Design the piece that joins a damper's rod to its upper mounting eye; we build 30,000 dampers a year. Heights are from the rod's shoulder. The rod is 13 mm thick and ends in a 19 mm pin: a waist up to 7 mm, then an M10 × 1.25 thread. The eye, a steel ring 36 mm outside and 27 mm long, is centred at 37.5 mm, across the axis. A loose steel cap lies from 0 to 3 mm, with an 18.5 mm square hole with 2 mm corner radii. A spring pushes it upward with up to 2,500 N, and it must not turn under 30 Nm. The rod pulls with 1,800 N. This piece goes on last, is tightened to 20 Nm, and must not work loose in vibration and road salt.

Three loads meet here: the rod's pull, the spring's push through the cap, and the cap's torque. I cold head the piece from C10C, drill and tap it, and mill a saddle for the eye ring, which is welded on.

An 18 mm square, 3 mm high, fills the cap's hole and takes its torque straight to the eye, past the thread. Its corners are bevelled so the cap finds it. Above it, a 40 mm flange, 4 mm thick, carries the cap. At the 22 mm neck it bends at about 115 MPa: 2,500 × 8.5 / (2π × 11) × 6 / 4².

The bore is relieved to 10.3 mm over the first 7 mm, so the waisted pin can stretch there. Then 12 mm of thread engages. At 20 Nm the joint clamps with about 11 kN, six times the pull. The rod's narrow shoulder presses at about 250 MPa, so some settling is likely, and thread locker backs it up.

The part in FreeCAD (millimetres):

```python
"""Eye boss. Welded to the upper eye ring and screwed on the rod last. Its flange carries the top cap, and its square
takes the cap's torque to the eye, past the thread"""

import FreeCAD as App
import Part
from FreeCAD import Vector

EYE_SPACING = 300
EYE_D = 36
NECK_D, SADDLE_DEPTH = 22, 4
BASE_D = 42
CAP_T = 3
CAP_AT = 262.5
SQUARE = 18
SQUARE_RADIUS = 2
SQUARE_LEAD = (4, 1)
BOSS_FLANGE_D, BOSS_FLANGE_T = 40, 4
PIN_D = 10
WAIST_L = 7
RELIEF_D = PIN_D + 0.3  # round the waist
BOSS_L = EYE_SPACING - EYE_D / 2 + SADDLE_DEPTH - CAP_AT


def boss():
    """The eye boss from the top cap's upper face to the eye."""
    neck, rim, back = NECK_D / 2, BOSS_FLANGE_D / 2, CAP_T + BOSS_FLANGE_T
    flange = Part.makeCylinder(rim, BOSS_FLANGE_T, Vector(0, 0, CAP_T))
    flange = flange.makeFillet(0.5, [e for e in flange.Edges if e.BoundBox.ZMax < CAP_T + 0.1])
    flange = flange.makeFillet(1, [e for e in flange.Edges if e.BoundBox.ZMin > back - 0.1])
    body = flange.fuse(Part.makeCylinder(neck, BOSS_L - back, Vector(0, 0, back)))
    root = [
        e for e in body.Edges
        if e.BoundBox.ZMin > back - 0.1 and e.BoundBox.ZMax < back + 0.1 and e.BoundBox.XMax < neck + 1
    ]
    return body.makeFillet(2, root)


lead = Part.Face(Part.makePolygon([
    Vector(SQUARE / 2, 0, 0),
    Vector(SQUARE / 2 + SQUARE_LEAD[0], 0, 0),
    Vector(SQUARE / 2 + SQUARE_LEAD[0], 0, SQUARE_LEAD[1]),
    Vector(SQUARE / 2, 0, 0),
])).revolve(Vector(0, 0, 0), Vector(0, 0, 1), 360)
eye = Part.makeCylinder(
    EYE_D / 2, BASE_D, Vector(-BASE_D / 2, 0, EYE_SPACING - CAP_AT), Vector(1, 0, 0)
)

square = Part.makeBox(SQUARE, SQUARE, CAP_T, Vector(-SQUARE / 2, -SQUARE / 2, 0))
square = square.makeFillet(SQUARE_RADIUS, [e for e in square.Edges if e.BoundBox.ZLength > CAP_T / 2])

result = square.cut(lead).fuse(boss())
result = result.cut(Part.makeCylinder(PIN_D / 2, BOSS_L + 2, Vector(0, 0, -1)))
result = result.cut(Part.makeCylinder(RELIEF_D / 2, WAIST_L))
result = result.cut(eye).removeSplitter()
Part.show(result)
```
